Behind a robot's wrist is a service opening with a flat lid. The joint has to keep dust and splashed water off the motor inside.

Positions are from the centre of the opening.
- Opening: 58 by 44 mm.
- Lid: 80 by 58 mm, corners of 5 mm radius, flat.
- Screws: four M3 at (±35, ±22).
- Gap between lid and housing when tightened: 1.0 mm.
- The motor can warm the housing to about 65 °C. The lid stays shut for long periods, then must seal again after service.
- The joint's edge is visible against white paint.
- We build 400 wrists a year, one seal in each.

Two flat faces with a fixed gap suit a flat gasket. I cut it from 1.2 mm sheet, so closing to 1.0 mm squeezes it by a sixth. Silicone keeps its spring when warm for long periods, and comes in white to match the paint.

The outline follows the lid, 80 by 58 mm, and the window follows the opening, 58 by 44 mm. This leaves a band 11 mm wide at the ends and 7 mm along the sides. The screw holes are 3.4 mm and sit in the wide ends, with 5.7 mm of rubber between hole and the window's rounded corner and 3.3 mm outside. Water that creeps along a screw still meets a seal.

A steel-rule die cuts outline, window and holes in one stroke. A moulded seal would need a costlier tool and a groove in the housing.

CAD program (CadQuery, mm):

```python
"""Wrist gasket."""

import cadquery as cq

GASKET_SHEET = 1.2
CLEAR = {3: 3.4, 4: 4.5, 5: 5.5, 6: 6.6, 8: 9}
WRIST_LID, WRIST_WINDOW = (80, 58), (58, 44)
WRIST_LID_SCREWS = [(j * 35, k * 22) for j in (1, -1) for k in (1, -1)]
size = WRIST_LID
screws_at = WRIST_LID_SCREWS
thick = GASKET_SHEET
window = WRIST_WINDOW

opening = (
    cq.Workplane("XY")
    .box(*window, thick, centered=(True, True, False))
    .edges("|Z")
    .fillet(6)
)

result = (
    cq.Workplane("XY")
    .box(*size, thick, centered=(True, True, False))
    .edges("|Z")
    .fillet(5)
    .faces(">Z")
    .workplane(origin=(0, 0, thick))
    .pushPoints(screws_at)
    .hole(CLEAR[3])
    .cut(opening)
)
```
